This shaft takes the drive from a bevel gear to a robot wheel. Measured along it from the gears' apex:

- 11.7 to 22.45: the gear, hexagon bore 9.63 mm across flats. Its shoulder bears on a ball bearing's inner ring (15 bore, 17 outside), which ends at 22.75. Gear and ring must be clamped together from the gear's side.
- 22.75 to 24.8: room 17.6 mm across; then a 13.5 mm hole to 33.75.
- 46.6 to 62.6: greased plastic bush, 12.7 mm bore.
- 63.2 to 88.1: plastic wheel hub, hexagon bore 9.56 mm, followed by a metal spacer. The hub must not be squeezed.

Both ends take 10-32 screws with washers. Teams' own hubs have 3/8 in hexagons with 10.9 mm corner room. The wheel is a mecanum wheel, 101.6 mm across, with rollers at 45 degrees. Its 43 N, tripled in bumps, wanders 11.5 mm to either side of 82.25 as it turns. At stall it takes 1.15 N m, and the floor then also pushes it along the shaft with 23 N, either way. The robot has to be light. Make it for 4,000 a year.

The clamped bearing asks for a shoulder, the bush for a round journal, and gear and hub for hexagons. So the shaft is turned from round bar, and the two hexagons are milled at its ends.

It starts at 12.0, 0.3 mm inside the gear's end. The gear's screw therefore pulls gear and inner ring against a collar 16.8 mm across and 1.5 mm thick. At the other end it stops at 88.2, 0.1 mm past the hub, so the spacer lands on metal.

The journal is 12.55 mm and runs to 63.2, where its end is the hub's stop. It is hard anodised against wear; hexagons and threads are masked.

Where the outer hexagon begins, a bump at stall bends it at worst with 129 N x 30.5 mm and 23 N x 50.8 mm, together 5.1 N m, about 55 MPa. Aluminium is plenty, and lighter than steel. I take 7075 because the hexagon's corners and the 10-32 threads, 14 mm deep, will be used again and again. Corners are rounded to 10.7 mm.

CAD program (build123d, mm):

```python
"""Axle. z = 0 is its end inside the gear, 12.0 from the gears' apex. The collar bears on the bearing's inner ring, and the hub on the journal's end."""

from math import radians, tan
from build123d import *

INCH = 25.4
GRID = INCH / 2
LEAD_IN = 0.4
NO10 = 0.19 * INCH
NO10_CORE = 4.05
NO10_POINT = NO10_CORE / 2 * tan(radians(20))  # of a 140 degree drill
RAIL = INCH
TUBE_HOLES = 24
TUBE_L = TUBE_HOLES * GRID
RAIL_X = (TUBE_L - RAIL) / 2
HEX_AF = 3 / 8 * INCH
HEX_ROUND = 10.7
JOURNAL_D, JOURNAL_EDGE, COLLAR_T = 12.55, 0.2, 1.5
CLAMP_GAP = 0.3  # axle and gear hub end short by this, so the gear screw clamps gear and inner ring on the collar
AXLE_L = 3 * INCH
AXLE_TAP, AXLE_DRILL, AXLE_LEAD_IN = 14.0, 16.0, 1.0
BOX = 2 * INCH
BOX_WALL = INCH / 4
BOX_INSIDE = BOX / 2 - BOX_WALL
SPOT_FACE = 0.5
ADAPTER_T = INCH / 4
BOX_X = RAIL_X - RAIL / 2 - ADAPTER_T - BOX / 2
BEARING_W = 4.0
BEARING_FLANGE_T = 0.8
BEVEL_FLOOR = 11.7
BEVEL_SHOULDER_D, BEVEL_SHOULDER = 16.8, BOX_INSIDE + SPOT_FACE - BEARING_FLANGE_T
WHEEL_X, WHEEL_W = 177.5, 1.5 * INCH
AXLE_START = BEVEL_FLOOR + CLAMP_GAP  # from the apex
AXLE_END = BOX_X + AXLE_START + AXLE_L - WHEEL_X  # from the wheel's middle
GEAR_HEX_L, HUB_HEX_L = BEVEL_SHOULDER + BEARING_W - AXLE_START, WHEEL_W / 2 + AXLE_END


def rounded_polygon(corners, plane=Plane.XY):
    """Corners are (x, y, radius)."""
    with BuildSketch(plane) as outline:
        with BuildLine():
            Polyline(*(corner[:2] for corner in corners), close=True)
        make_face()
        for radius in {corner[2] for corner in corners} - {0}:
            spots = [Vector(x, y) for x, y, r in corners if r == radius]
            fillet([v for v in outline.vertices() if any((Vector(v) - spot).length < 0.01 for spot in spots)], radius)
    return outline.sketch


def section(*points):
    """Half section (radius, z), for a revolve about Z."""
    with BuildSketch(Plane.XZ) as half:
        Polygon(*points, align=None)
    return half.sketch


def rounded_section(*points):
    """Half section whose corners may carry a radius as a third number."""
    return rounded_polygon([(*point, 0)[:3] for point in points], Plane.XZ)


def blind_thread(thread_depth, drill_depth):
    """The room of a blind 10-32 hole that goes down from z = 0."""
    with BuildPart() as room:
        revolve(section((0, 0), (NO10 / 2, 0), (NO10 / 2, -thread_depth), (NO10_CORE / 2, -thread_depth),
                        (NO10_CORE / 2, -drill_depth), (0, -drill_depth - NO10_POINT)), Axis.Z)
    return room.part


def hexagon():
    with BuildSketch() as outline:
        RegularPolygon(HEX_AF / 2, 6, major_radius=False)
    return outline.sketch


def rounded_hexagon(z):
    with BuildSketch(Plane.XY.offset(z)) as outline:
        add(hexagon())
        Circle(HEX_ROUND / 2, mode=Mode.INTERSECT)
    return outline.sketch


r, edge, journal, collar = HEX_ROUND / 2, AXLE_LEAD_IN, JOURNAL_D / 2, BEVEL_SHOULDER_D / 2
hub_seat = AXLE_L - HUB_HEX_L
with BuildPart() as axle:
    extrude(rounded_hexagon(0), AXLE_L)
    revolve(section((0, 0), (r - edge, 0), (r + edge, 2 * edge), (r + edge, AXLE_L - 2 * edge), (r - edge, AXLE_L), (0, AXLE_L)), Axis.Z, mode=Mode.INTERSECT)
    revolve(rounded_section((0, GEAR_HEX_L), (collar, GEAR_HEX_L), (collar, GEAR_HEX_L + COLLAR_T), (journal, GEAR_HEX_L + COLLAR_T, LEAD_IN),
                            (journal, hub_seat - JOURNAL_EDGE), (journal - JOURNAL_EDGE, hub_seat), (0, hub_seat)), Axis.Z)
    with Locations(Plane.XY.offset(AXLE_L), Plane.XY.reverse()):
        add(blind_thread(AXLE_TAP, AXLE_DRILL), mode=Mode.SUBTRACT)

result = axle.part
```
